- Back tray of a wall-mounted distribution board; carries all the rest.
- From the back's centre: x along the rail, y up, z outward.
- Cover: rim 369 x 197 mm at z 21, rebated inside to 366.7 x 194.7, 4.5 deep. Its 3.9 x 13 screws, on 326 x 122, clamp 2 mm at z 30.
- Rail: trough 27 wide, back at z 11.5; 4.2 mm screws at x ±150 reach 8.5 behind it.
- Terminal carrier: rests at z 30, skirt to 24; 3.9 mm screws at x 0 and ±158, y 84 or -84.
- Wall: four 4 mm screws, 12 mm washers, holes 2 mm off in height. Rubber caps, bore 20.4, shut them.
- Level vial, 8 x 23 mm.
- Cables: 80 mm trunking at x ±80, top or bottom, or from behind beyond y ±45.
- 25 N of devices; 190 N along y on the carrier.
- 650 °C glow wire, IP41; 50,000 a year.

Posts, seats, entries and a sealing lip in one insulating piece call for injection moulding. ABS V0 is chosen for the 650 °C glow wire, to be tested.

The lip rises 5 mm from the shoulder and fits the cover's rebate with 0.2 mm of play. Posts 8 mm thick reach z 30. They are cored from behind to avoid a thick lump, and cross ribs up to z 18 stiffen them against the carrier's pull. Rail screws end in blind bosses, so they can't reach the wall.

Wall slots of 10 x 6 mm let a 4 mm screw move 3 mm up or down. A 21 mm collar round each stretches the cap by 0.6 mm and leaves room for the washer.

Grooves 1.7 mm deep at 5 mm pitch leave about 0.9 mm of the long walls, so squares break out with pliers. They run out at the back and drain the seam. Four 70 x 34 mm knock-outs serve cables from behind. Two hooks hold the vial.

The part in build123d (millimetres):

```python
"""Base."""

import math
from build123d import *

WIDTH = 369
HEIGHT = 197
SEAM_Z, SEAM_GAP = 21, 0.5
EDGE_R = 1.5
DRAFT, RIB_DRAFT = 1, 0.5
SLOPE = math.tan(math.radians(DRAFT))
WALL = 2
RIB = 1.2
INSIDE_R = 0.6
KNOCKOUT_WEB = 0.5
ENTRY_PITCH = 160
ENTRY_W = 80
BASE_WALL = 2.5
LIP_H = 5
LIP_INSET = 1.35
LIP_LEAD = (0.6, 1)
POST_D, POST_Z, POST_CORE_D, GUSSET_L, GUSSET_H = 8, 30, 4.5, 24, 16
PILOT_D = 3.1
PILOT_L = 12
FIXING_PITCH, FIXING_SLOT, COLLAR_D, COLLAR_H = (260, 120), (10, 6), 21, 6
CAP_SKIRT = 3
CAP_LEAD = 0.6
KNOCKOUT_Y, KNOCKOUT, GROOVE_W = 64, (70, 34), 1.2
GRID_PITCH, GRID_ROWS, GRID_LINE, GRID_DEEP, GRID_Z = 5, 5, 1, 1.7, 10.5
VIAL_D, VIAL_L, VIAL_Y, VIAL_Z, VIAL_PLAY = 8, 23, -58, 11, 0.2
SADDLE_PITCH, SADDLE_Z, STOP_Z = 16, 10, 12
HOOK_W, HOOK_Z, HOOK_BARB, HOOK_LEAD, HOOK_WINDOW = 6, 15.5, 0.6, 1.5, (7, 1.4)
SHOULDER_Z = SEAM_Z - SEAM_GAP
LIP_Z = SHOULDER_Z + LIP_H
RAIL_TROUGH = 27
RAIL_L = 326
RAIL_PITCH = 25
RAIL_SLOTS = 13
SEAT_Z, SEAT_L, GUIDE_H, GUIDE_W, GUIDE_PLAY = 11.5, 24, 2, 2.5, 0.2
RAIL_SCREW_D = 4.2
RAIL_PILOT_D = 3.3
RAIL_PILOT_L = 9.7
RAIL_SCREW_PITCH = (RAIL_SLOTS - 1) * RAIL_PITCH
WELL_PITCH = (326, 122)
CARRIER_Y = 84
CARRIER_SCREW_PITCH = 158
WELLS = GridLocations(*WELL_PITCH, 2, 2).locations
POSTS = WELLS + GridLocations(CARRIER_SCREW_PITCH, 2 * CARRIER_Y, 3, 2).locations
FIXINGS = GridLocations(*FIXING_PITCH, 2, 2).locations
UP = (Align.CENTER, Align.CENTER, Align.MIN)


def level(z):
    return Plane.XY.offset(z)


def post():
    """A screw post from the floor up"""
    with BuildPart() as body:
        with BuildSketch(level(POST_Z)):
            Circle(POST_D / 2)
        extrude(amount=WALL - POST_Z, taper=-RIB_DRAFT)
        for turn in (0, 90):
            with BuildSketch(level(WALL + GUSSET_H)):
                Rectangle(GUSSET_L, RIB, rotation=turn)
            extrude(amount=-GUSSET_H, taper=-RIB_DRAFT)
    return body.part


def collar():
    """Round a wall screw: drafted but for the cap's seat"""
    outside, inside, seat = COLLAR_D / 2, COLLAR_D / 2 - RIB, CAP_SKIRT - CAP_LEAD
    with BuildPart() as body:
        with BuildSketch(Plane.XZ):
            Polygon((inside, 0), (inside - COLLAR_H * SLOPE, -COLLAR_H), (outside + COLLAR_H * SLOPE, -COLLAR_H), (outside, -seat), (outside, 0), align=None)
        revolve(axis=Axis.Z)
    return body.part


def cradle():
    """Two hooks, two saddles and two end stops for the level vial"""
    inside, barb = VIAL_D / 2 + VIAL_PLAY, VIAL_D / 2 - HOOK_BARB
    with BuildPart() as body:
        with BuildSketch(Plane.YZ):
            with BuildLine():
                Polyline((inside, WALL), (inside + RIB + VIAL_PLAY, WALL), (inside + RIB, HOOK_Z), (inside, HOOK_Z),
                         (barb, HOOK_Z - HOOK_LEAD), (barb, VIAL_Z), (inside - VIAL_PLAY / 2, VIAL_Z), close=True)
            make_face()
            mirror(about=Plane.YZ)
        extrude(amount=HOOK_W, both=True)
        with BuildSketch(level(WALL)):
            Rectangle(HOOK_W, 2 * VIAL_D)
        extrude(amount=HOOK_Z, taper=RIB_DRAFT, mode=Mode.INTERSECT)
        for top, pitch, width in ((SADDLE_Z, SADDLE_PITCH, VIAL_D + 2 * WALL), (STOP_Z, VIAL_L + 2 * VIAL_PLAY + RIB, VIAL_D)):
            with BuildSketch(level(top)):
                with GridLocations(pitch, 0, 2, 1):
                    Rectangle(RIB, width)
            extrude(amount=WALL - top, taper=-RIB_DRAFT)
        with Locations((0, 0, VIAL_Z)):
            Cylinder(VIAL_D / 2, VIAL_L, rotation=(0, 90, 0), mode=Mode.SUBTRACT)
    return body.part


def grid_grooves():
    """Two break-out grids on each long wall; their grooves run out at the back, and so drain the seam"""
    face = HEIGHT / 2 - (SHOULDER_Z - GRID_Z) * SLOPE
    with BuildPart() as grooves:
        with BuildSketch(*(Plane((0, side * face, GRID_Z), x_dir=(1, 0, 0), z_dir=(0, side, -SLOPE)) for side in (-1, 1))):
            with GridLocations(ENTRY_PITCH, 0, 2, 1):
                Rectangle(ENTRY_W + GRID_LINE, GRID_ROWS * GRID_PITCH + GRID_LINE)
                with GridLocations(GRID_PITCH, GRID_PITCH, ENTRY_W // GRID_PITCH, GRID_ROWS):
                    Rectangle(GRID_PITCH - GRID_LINE, GRID_PITCH - GRID_LINE, mode=Mode.SUBTRACT)
        extrude(amount=GRID_DEEP, both=True)
        split(bisect_by=level(SHOULDER_Z), keep=Keep.BOTTOM)
    return grooves.part


with BuildPart() as base:
    # Tray, and the lip that leads the cover on
    with BuildSketch(level(SHOULDER_Z)):
        RectangleRounded(WIDTH, HEIGHT, EDGE_R)
    extrude(amount=-SHOULDER_Z, taper=DRAFT)
    with BuildSketch(level(SHOULDER_Z)):
        RectangleRounded(WIDTH - 2 * LIP_INSET, HEIGHT - 2 * LIP_INSET, EDGE_R)
    extrude(amount=LIP_H, taper=DRAFT)
    lip_top = base.faces().sort_by(Axis.Z)[-1]
    chamfer(lip_top.edges(), *LIP_LEAD, reference=lip_top)
    with BuildSketch(level(LIP_Z)):
        RectangleRounded(WIDTH - 2 * BASE_WALL, HEIGHT - 2 * BASE_WALL, EDGE_R)
    extrude(amount=WALL - LIP_Z, taper=DRAFT, mode=Mode.SUBTRACT)
    fillet(base.edges().group_by(Axis.Z)[1], INSIDE_R)

    # Posts for the cover, and for the bar carrier along either long side, cored from behind
    with Locations(POSTS):
        add(post())
    with BuildSketch(level(POST_Z)):
        with Locations(POSTS):
            Circle(PILOT_D / 2)
    extrude(amount=-PILOT_L, taper=RIB_DRAFT, mode=Mode.SUBTRACT)
    with BuildSketch():
        with Locations(POSTS):
            Circle(POST_CORE_D / 2)
    extrude(amount=POST_Z - PILOT_L - WALL, taper=RIB_DRAFT, mode=Mode.SUBTRACT)

    # Three rail seats with guides, the outer two with blind bosses
    with BuildSketch(level(SEAT_Z + GUIDE_H)):
        with GridLocations(RAIL_SCREW_PITCH / 2, 0, 3, 1):
            Rectangle(RIB, RAIL_TROUGH + 2 * GUIDE_W)
    extrude(amount=WALL - SEAT_Z - GUIDE_H, taper=-RIB_DRAFT)
    with Locations((0, 0, SEAT_Z)):
        Box(RAIL_L, RAIL_TROUGH + 2 * GUIDE_PLAY, GUIDE_H, align=UP, mode=Mode.SUBTRACT)
    with BuildSketch(level(SEAT_Z)):
        with GridLocations(RAIL_SCREW_PITCH / 2, 0, 3, 1):
            Rectangle(SEAT_L, RIB)
    extrude(amount=WALL - SEAT_Z, taper=-RIB_DRAFT)
    with BuildSketch(level(SEAT_Z)):
        with GridLocations(RAIL_SCREW_PITCH, 0, 2, 1):
            Circle(RAIL_SCREW_D)
    extrude(amount=WALL - SEAT_Z, taper=-RIB_DRAFT)
    with BuildSketch(level(SEAT_Z)):
        with GridLocations(RAIL_SCREW_PITCH, 0, 2, 1):
            Circle(RAIL_PILOT_D / 2)
    extrude(amount=-RAIL_PILOT_L, taper=RIB_DRAFT, mode=Mode.SUBTRACT)

    # Slots for 4 mm wall screws with 12 mm washers, each inside a collar for its cap
    with Locations((0, 0, WALL + COLLAR_H)), Locations(FIXINGS):
        add(collar())
    with BuildSketch():
        with Locations(FIXINGS):
            SlotOverall(*FIXING_SLOT, rotation=90)
    extrude(amount=WALL, mode=Mode.SUBTRACT)

    # Rear knock-outs in the wireways, clear of the devices; two small bridges feed the melt to each
    with BuildSketch(level(WALL)):
        with GridLocations(ENTRY_PITCH, 2 * KNOCKOUT_Y, 2, 2):
            SlotOverall(*KNOCKOUT)
            SlotOverall(*(size - 2 * GROOVE_W for size in KNOCKOUT), mode=Mode.SUBTRACT)
            Rectangle(WALL, HEIGHT, mode=Mode.SUBTRACT)
    extrude(amount=KNOCKOUT_WEB - WALL, mode=Mode.SUBTRACT)

    # Level cradle, with a window under each hook
    with Locations((0, VIAL_Y)):
        add(cradle())
        with GridLocations(0, VIAL_D + 2 * VIAL_PLAY - HOOK_WINDOW[1], 1, 2):
            Box(*HOOK_WINDOW, WALL, align=UP, mode=Mode.SUBTRACT)

    # Grid for trunking entries on the top and bottom walls, whose squares break out with pliers
    add(grid_grooves(), mode=Mode.SUBTRACT)

result = base.part
```
